Job: close the side of a toy quadcopter's battery bay, opened with a screwdriver after each flight. Datum: craft axis and ground, mm.

- The door's inner face lies at x = 23.6.
- Hull opening, with 1° of draft: 22.6 wide at z 13.2 and 22.3 at z 21.4, then 10.4 wide, narrowing to 10.1 at z 30.
- Belly panel below, z 12.2 to 13.2, has two slots at y = ±6.5, each 3.3 wide, from x = 22.0 to 23.7.
- The top cover has a threaded M1.6 insert at y = 0, z 29.3, in a recess 5.5 wide that ends at z 31.35.
- A foam pad between cell and door, 4.0 thick and squeezed to 3.0, is centred at z 16.7. In a crash the 10 g cell pushes outward there with 29 N.

An adult should be able to open it with short nails. Quantity: 50,000 a year.

One screw is quickest for a door that is opened this often, so the lower edge hooks in. Two toes stand in the panel's slots, and an ear 5.2 wide takes the M1.6 screw through a 1.8 hole.

The plate is ABS, injection moulded, 1.3 thick. It is 22 wide over the bay and 9.9 wide at the neck, which leaves 0.12 to 0.29 of play on each side in the opening. Once the screw is out, the squeezed pad swings the door open: 1.0 at the pad, 4.0 above the toes, makes 1.0 x 16.6 / 4.0 = about 4 at the ear, enough for fingertips. The slot of 6 x 1.6 in the neck helps only long nails, as a short one doesn't reach through the 1.3 plate.

That slot also weakens the neck. With 29 N at z 16.7, toes at 12.7 and screw at 29.3, the screw carries 29 x 4.0 / 16.6 = 7 N. At the slot, 3.7 below the screw, the moment is 26 N mm. On the 3.9 of width left that is 26 / (3.9 x 1.3² / 6) = 24 MPa. Each toe's root, 3.0 x 0.95, takes 11 N at a lever of 1.1, about 30 MPa. ABS yields at about 40.

CAD program (CadQuery, mm):

```python
"""Battery door. Its toes stand in the belly panel and a screw holds its ear; let go, it swings out under the push of its pad."""

import cadquery as cq

RIM_Z = 30.0
BOX_Z = 13.2
BAY_TOP = 21.4
PLUG_WAY_HALF = 5.2
PANEL_Z = 12.2
DOOR_X, DOOR_T, DOOR_HALF, DOOR_PLAY = 23.6, 1.3, 11.0, 0.15
DOOR_NECK = PLUG_WAY_HALF - 0.25
DOOR_SCREW_Z = 29.3
DOOR_HOLE_D = 1.8
EAR_HALF, EAR_TOP, EAR_R = 2.6, 31.2, 1.0
TOE_W, TOE_Y, TOE_TOP = 3.0, 6.5, 14.3
NAIL_SLOT, NAIL_SLOT_Z = (6.0, 1.6), 25.6

low, shoulder, top = BOX_Z + DOOR_PLAY, BAY_TOP - DOOR_PLAY, RIM_Z - DOOR_PLAY
half = [(DOOR_HALF, low), (DOOR_HALF, shoulder), (DOOR_NECK, shoulder), (DOOR_NECK, top), (EAR_HALF, top), (EAR_HALF, EAR_TOP)]
door = (
    cq.Workplane("YZ", origin=(DOOR_X, 0, 0))
    .polyline(half + [(-y, z) for y, z in reversed(half)])
    .close()
    .extrude(DOOR_T)
    .edges("|X and (not >Z)")
    .fillet(0.3)
    .edges("|X and >Z")
    .fillet(EAR_R)
)
door = door.cut(
    cq.Workplane("YZ", origin=(DOOR_X, 0, 0))
    .center(0, DOOR_SCREW_Z)
    .circle(DOOR_HOLE_D / 2)
    .extrude(DOOR_T)
)
# A long nail can hook behind the edge of this slot
door = door.cut(
    cq.Workplane("YZ", origin=(DOOR_X, 0, 0))
    .center(0, NAIL_SLOT_Z)
    .slot2D(*NAIL_SLOT)
    .extrude(DOOR_T)
)
for y in (TOE_Y, -TOE_Y):
    toe = (
        cq.Workplane("XZ", origin=(0, y, 0))
        .polyline([(DOOR_X, TOE_TOP), (DOOR_X - DOOR_T, TOE_TOP - 0.3), (DOOR_X - DOOR_T, PANEL_Z + 0.4), (DOOR_X - DOOR_T + 0.3, PANEL_Z + 0.1), (DOOR_X, PANEL_Z + 0.1)])
        .close()
        .extrude(TOE_W / 2, both=True)
    )
    door = door.union(toe)

result = door
```
